The legs of a powered chair's parking stand swing through up to 40 degrees, by hand, several times a day. Each needs a bearing at its pivot.

- Pin: a hardened shoulder screw, 10 mm in diameter, fixed in two steel cheeks 32 mm apart.
- Leg: a 20 mm steel tube with a 13 mm reamed cross hole. It must stay midway between the cheeks without other parts.
- Load with the stand down: 1,340 N across the pin. The rod that locks the leg pushes with 2.2 kN, 10 mm to one side of the tube's middle, and tries to tilt it.
- Splashed with dirty water; nobody will grease it.
- 3,000 a year.

The tilt governs here. The rod's 2.2 kN at 10 mm makes 22 N m, which a bearing only as long as the tube would take badly. So the bush fills the space between the cheeks: 31.6 mm long, with 0.4 mm of play. It then also keeps the leg in the middle without washers.

Over that length the straight load gives 1,340 / (10.1 × 31.6) = 4.2 MPa. The tilt adds about 13 MPa at the ends. Phosphor bronze carries that at hand speed on a hardened pin, and doesn't rust.

The bore is turned to 10.1 mm. The outside is between 13.03 and 13.04 mm, a press fit in the 13 mm hole, with a 1 mm lead-in at one end to start it straight. In a hole reamed to 13 H7 that is 0.01 to 0.04 mm of squeeze. It closes the bore by nearly as much, since the wall is only 1.5 mm thick, and the pin keeps at least 0.06 mm of play, free enough for an unlubricated joint. A squeeze of 0.08 mm would leave the pin 0.02 to 0.03 mm, too little for a dry joint in dirty water. Bore and outside are turned in one chucking, so they run true, and the bush is then faced to length.

CAD program (build123d, mm):

```python
"""Leg bush."""

from build123d import *

LEG_BUSH_OD, LEG_BUSH_L, LEG_PIN = 13, 31.6, 10
LEG_BUSH_FIT = 0.035  # the outside is so much over its hole; more would close the bore on the pin


def anticlockwise(corners):
    area = sum(a[0] * b[1] - b[0] * a[1] for a, b in zip(corners, corners[1:] + corners[:1]))
    return corners if area > 0 else corners[::-1]


def outline(*corners):
    """A sketch through the corners (x, y) or (x, y, radius)."""
    corners = anticlockwise(list(corners))
    with BuildSketch() as sketch:
        Polygon(*[c[:2] for c in corners], align=None)
        for c in corners:
            if len(c) > 2:
                fillet(sketch.vertices().sort_by_distance((c[0], c[1], 0))[0], c[2])
    return sketch.sketch


def turned(*profile):
    """The solid that the profile (radius, z) sweeps about z."""
    with BuildPart() as part:
        revolve(Plane.XZ * outline(*profile), Axis.Z)
    return part.part


LEG_BUSH_PROFILE = [(LEG_BUSH_OD / 2 - 0.4, 0), ((LEG_BUSH_OD + LEG_BUSH_FIT) / 2, 1), ((LEG_BUSH_OD + LEG_BUSH_FIT) / 2, LEG_BUSH_L)]
LEG_BUSH_BORE = LEG_PIN + 0.1

result = turned((LEG_BUSH_BORE / 2, 0), *LEG_BUSH_PROFILE, (LEG_BUSH_BORE / 2, LEG_BUSH_L))
```
